The drive wheels stand flush with the robot's sides. Around each we need a lining that closes the gap between bodywork and wheel, keeps dust out of the body and looks finished. 600 a year; the same part should fit both sides.

Datum: the axle, and the flat plane of the robot's side. The tyre is 200 mm across and moves up and down by 8 mm. The bodywork has a round cut-out of 249 mm. Its surface is upright to 29 mm below the axle, then leans inward by 4°, and by 33° from 103 mm above the axle, where the corner is rounded by 20 mm.

Thirty millimetres inside the side plane stands a steel horseshoe, 223 mm inside and 252 mm outside, which can carry the lining. Its ring ends 54 mm below the axle. The underside must stay 75 mm below the axle, clear of the floor.

Racks and pallet trucks will scrape along it.

The tyre needs 108 mm of radius at the top of its travel. The lining's sleeve has 112 mm at the mouth side and about 111.6 at its inner end, so some 3.5 mm stays free. At mid-travel the gap round the tyre is 12 mm, and the sleeve is open behind. The lining therefore does not keep dust out of the body, and the wheel's travel forbids closing the gap with a rigid edge. That need stays unmet here, so cases to IP54 are asked of the designer of the electrics inside.

Outside, the piece must follow three surfaces of the bodywork and flare into a round sleeve. That shape, 600 times a year and the same for both sides, suits injection moulding in ABS with a 3 mm wall, 2.5 on the surface that leans by 33°.

The sleeve runs up to 30 mm inward and is bonded end-on to the steel horseshoe, so no screw shows. The last 19 mm of each lower end stand free below the horseshoe's ring. Low down, where the bodywork is upright, its mouth widens by about 9 mm over 6.5 mm of depth, which leads an edge that comes out of the wheel opening over it instead of catching it. The flare fades out towards the top, where the bodywork leans away. The outer edge is 248 mm across, half a millimetre clear of the cut-out, and the face stands 0.5 mm proud of the body. A rack that scrapes along the body would catch on a square edge there, so the outer edge has a chamfer of 1 mm all round, which begins about half a millimetre below the bodywork's surface. The corner 103 mm above the axle is rounded by 20 mm, as the bodywork is; left sharp, it would stand 1.1 mm proud. The faint edge where the face begins to lean is rounded by 100 mm, so that the chamfer runs through without a break.

The mould opens along the axle. The sleeve therefore has 1° of draft, and the two lower ends 3°.

The model, in CadQuery:

```python
"""Wheel arch, drawn in its place on the robot's right side.

The origin is on the ground, midway between the drive wheels, and z is up. The side plane is x = 410; the axle lies at y = 0, z = 100.
"""

import math
import cadquery as cq


def tand(angle):
    return math.tan(math.radians(angle))


DRAFT = 1
SHUT_OFF = 3
HALF_W = 410
FLOOR_Z, BELT_Z = 25, 71
WALL = 3
LEAN = 4
SHOULDER_Z = 203
SHOULDER_LEAN = 33
SHOULDER_R, BELT_R = 20, 100
ARCH_IN, ARCH_OUT, ARCH_PROUD, ARCH_FUNNEL = 112, 124, 0.5, (10, 6)
ARCH_X = 380
ARCH_EDGE = 1
AXLE_Z = 100
HEIGHT = 260


def inset_at(z):
    return (z - BELT_Z) * tand(LEAN)


def outline(points):
    return cq.Sketch().polygon([*points, points[0]])


def along_y(sketch, y0, y1):
    """A sketch drawn in x and z, drawn out along y."""
    return cq.Workplane("XZ", origin=(0, y1, 0)).placeSketch(sketch).extrude(y1 - y0)


def arch_body(depth):
    """The right flank, depth under the arch's face, with a funnel round the wheel."""
    x, sleeve, lip = HALF_W + ARCH_PROUD - depth, ARCH_IN + depth, -ARCH_FUNNEL[1] - depth / 2
    shoulder, deep = x - inset_at(SHOULDER_Z), HALF_W - ARCH_X + depth
    flank = [
        (ARCH_X - 30, 0),
        (x, 0),
        (x, BELT_Z),
        (shoulder, SHOULDER_Z),
        (shoulder - (HEIGHT - SHOULDER_Z) * tand(SHOULDER_LEAN), HEIGHT),
        (ARCH_X - 30, HEIGHT),
    ]
    section = (
        outline(flank)
        .vertices(cq.selectors.NearestToPointSelector((x, BELT_Z, 0)))
        .fillet(BELT_R)
        .reset()
        .vertices(cq.selectors.NearestToPointSelector((shoulder, SHOULDER_Z, 0)))
        .fillet(SHOULDER_R)
        .reset()
    )
    funnel = (
        cq.Workplane("XY", origin=(HALF_W, 0, AXLE_Z))
        .polyline([
            (-deep, 0),
            (-deep, sleeve - (deep + lip) * tand(DRAFT)),
            (lip, sleeve),
            (1, sleeve + (1 - lip) * ARCH_FUNNEL[0] / (1 + ARCH_FUNNEL[1])),
            (1, 0),
        ])
        .close()
        .revolve(360, (0, 0, 0), (1, 0, 0))
    )
    return along_y(section, -ARCH_OUT - 40, ARCH_OUT + 40).cut(funnel.intersect(arch_room(ARCH_X - depth)))


def arch_room(x):
    """What lies outside x and above the arch's drafted lower ends."""
    room = [
        (x, FLOOR_Z + (HALF_W - x) * tand(SHUT_OFF)),
        (HALF_W + 10, FLOOR_Z - 10 * tand(SHUT_OFF)),
        (HALF_W + 10, HEIGHT),
        (x, HEIGHT),
    ]
    return along_y(outline(room), -HALF_W, HALF_W)


def on_rim(edge):
    """Whether an edge runs round the outside of the arch's face."""
    at = edge.positionAt(0.5)
    return at.x > ARCH_X + 1 and abs(edge.tangentAt(0.5).x) < 0.5 and abs(math.hypot(at.y, at.z - AXLE_Z) - ARCH_OUT) < 0.01


disc = cq.Workplane("YZ", origin=(HALF_W - 50, 0, AXLE_Z)).circle(ARCH_OUT).extrude(60)

result = (
    arch_body(0)
    .intersect(disc)
    .intersect(arch_room(ARCH_X))
    .edges()
    .filter(on_rim)
    .chamfer(ARCH_EDGE)  # a rack would catch on a square edge
    .cut(arch_body(WALL))
)
```
